Behind the robot's sweeping roller we need a narrow ramp that backs a rubber lip; dirt flies up the lip into the hopper.

The roller's axis is 30.5 mm above the floor. Its bristles reach 32 mm from the axis and bend to 30.5 on the floor. The ramp's working face rises to the back at 58° and lies 32.3 mm from that axis, so the bristles clear the steel and brush about 1.2 mm into the 1.5 mm lip glued on it. The steel end plates of the deck, 2.5 mm thick, have their inner faces 358 mm apart; they can be cut to hold the ramp. The hopper's front stands 33.5 mm behind the axis and slides out sideways, so don't touch it. Keep 5 mm off the floor.

If something jams, the roller drags it up the slope with 23 N. Expect grit and damp shoes. 4,000 a year.

The ramp is a flat strip, so a laser cut from 4 mm mild steel makes it without tooling or bends. Zinc plating keeps damp off it.

It is 9 mm wide along the slope. That fits between roller and hopper: its foot stays 5.9 mm off the floor, and its upper back corner ends 32.2 mm behind the axis, 1.3 mm short of the hopper. The bristles press deepest 6.4 mm up the slope, so the strip still backs the lip there.

At each end a 4.5 mm tab enters a slot in the end plate. I ask the end plates' designer to cut these slots 4.9 by 4.4 mm, 0.2 mm clear of the tab on every side. The slots hold both place and angle, and the end plates trap the strip when they are screwed on, so it needs no screws of its own.

A jam pulls along the strip's stiff direction: 23 × 358 / 4 over 4 × 9² / 6 gives 38 MPa. Square to its face it is much softer; 10 N in the middle bends it by nearly 1 mm. Dirt is thrown along it, but the bristles and anything wedged under them also press on the lip, so that bend sets the strip's thickness. In 2.5 mm steel, 13 mm wide, it would be nearly 3 mm: about 2.3 mm of it goes backward, and the hopper would be only 0.5 mm behind. Some 2 N would be enough to push the strip against it.

At 4 mm thick and 9 mm wide, 10 N moves it back by 0.8 mm, which leaves 0.5 mm to the hopper, and its foot is 5.4 mm off the floor under that load. The play in the slots can take 0.3 mm of either, and the strip still clears the hopper and keeps its 5 mm off the floor.

The part in build123d (millimetres):

```python
"""Dust ramp, drawn flat: x runs along the roller, y up the slope, and the working face is at z = 0.
In the robot, the edge y = z = 0 lies 24 behind the roller's axis and 8 above the floor."""

from math import radians, sin, tan
from build123d import *

PLATE = 2.5  # steel of the end plates, as deep as the tabs reach
RAMP_T = 4  # a thinner strip bends back onto the hopper
RAMP_WIDE = 9
RAMP_TAB = (2.5, 7)
DECK_HALF = 179


def figure(*points):
    """A flat face through points (u, v); a third number rounds that corner."""
    spots, rounds = [Vector(*p[:2]) for p in points], []
    for k, (point, here) in enumerate(zip(points, spots)):
        if len(point) == 2 or not point[2]:
            rounds.append([here])
            continue
        back, on = (spots[k - 1] - here).normalized(), (spots[(k + 1) % len(spots)] - here).normalized()
        half, r = radians(back.get_angle(on)) / 2, point[2]
        rounds.append([here + back * (r / tan(half)), here + (back + on).normalized() * (r / sin(half) - r), here + on * (r / tan(half))])
    edges = []
    for this, following in zip(rounds, rounds[1:] + rounds[:1]):
        if len(this) == 3:
            edges.append(Edge.make_three_point_arc(*this))
        if (this[-1] - following[0]).length > 1e-5:
            edges.append(Edge.make_line(this[-1], following[0]))
    return Face(Wire(edges))


def slab(u0, u1, v0, v1, r=0, inset=0):
    u0, u1, v0, v1, r = u0 + inset, u1 - inset, v0 + inset, v1 - inset, max(r - inset, 0.3) if r else 0
    return figure((u0, v0, r), (u1, v0, r), (u1, v1, r), (u0, v1, r))


with BuildPart() as ramp:  # its tabs lie in slots of the end plates
    with BuildSketch():
        add([slab(0.1 - DECK_HALF, DECK_HALF - 0.1, 0, RAMP_WIDE), slab(-DECK_HALF - PLATE, DECK_HALF + PLATE, *RAMP_TAB)])
    extrude(amount=-RAMP_T)

result = ramp.part
```
